- Turns the water leaving a nozzle into a hollow cone that wets a foam screen.
- Datum: the seat on a web inside the nozzle, on its axis.
- One M8 × 50 screw on the axis holds the part to the 12 mm thick, threaded web.
- Water comes through six 11.5 mm holes in the web, on a 26 mm circle.
- The nozzle's bore is 38 mm and ends 26 mm past the seat.
- A sleeve of 44 mm bore slides past outside the nozzle.
- The screen stands 354 mm from the seat. The spray must land between 45 and 144 mm from the axis.
- About 16 L/s, up to 10 bar; water and foam solution, sometimes gritty.
- 60 a year.

The target ring on the screen sets the cone. Its flank leans 18° from the axis and ends at 32 mm diameter, 33 mm from the seat. Water leaving there lands at 16 + 321 × tan 18° = 120 mm from the axis, inside the ring.

Every surface is round, so it is turned from 6061 bar, and hard anodised against grit.

The stem is 13 mm across at the seat. The feed holes begin 7.25 mm from the axis, so it leaves them open. At the nozzle's mouth the cone has grown to about 27 mm, which leaves a ring gap of some 5 mm. The 32 mm edge passes freely inside the 44 mm sleeve.

An 8.5 mm bore takes the screw. With the part 36 mm long, 14 mm of screw remains, enough to fill the web's whole thread.

CAD program (build123d, mm):

```python
"""Diffuser. Spreads the spray in a ring on the foam screen."""

from math import radians, tan
from build123d import *

def outline(points, plane=Plane.XY):
    """A closed sketch. A third value rounds that corner."""
    with BuildSketch(plane) as sketch:
        flat = [p[:2] for p in points]
        Polygon(*(flat if sum(a[0] * b[1] - b[0] * a[1] for a, b in zip(flat, flat[1:] + flat[:1])) > 0 else flat[::-1]), align=None)
        for x, y, radius in (p for p in points if len(p) > 2):
            fillet(sketch.vertices().sort_by_distance((x, y, 0))[0], radius)
    return sketch.sketch


def profile(points, plane=Plane.XZ):
    """Half the section of a round piece, as (diameter, z). A third value chamfers that corner."""
    path, rim = [Vector(p[0] / 2, p[1]) for p in points], []
    for k, (point, here) in enumerate(zip(points, path)):
        ends = [here + (other - here).normalized() * point[2] for other in (path[k - 1], path[(k + 1) % len(path)])] if len(point) > 2 else [here]
        rim += [(end.X, end.Y) for end in ends]
    return outline(rim, plane)


DIFFUSER_L = 36
DIFFUSER_BORE = 8.5
DIFFUSER_STEM = 13
DIFFUSER_D = 32
SPRAY_ANGLE = 18

edge = DIFFUSER_L - 3
root = edge - (DIFFUSER_D - DIFFUSER_STEM) / 2 / tan(radians(SPRAY_ANGLE))
with BuildPart() as diffuser:
    revolve(profile([(DIFFUSER_BORE, 0), (DIFFUSER_STEM, 0), (DIFFUSER_STEM, root), (DIFFUSER_D, edge), (DIFFUSER_D, DIFFUSER_L), (DIFFUSER_BORE, DIFFUSER_L)]), Axis.Z)

result = diffuser.part
```
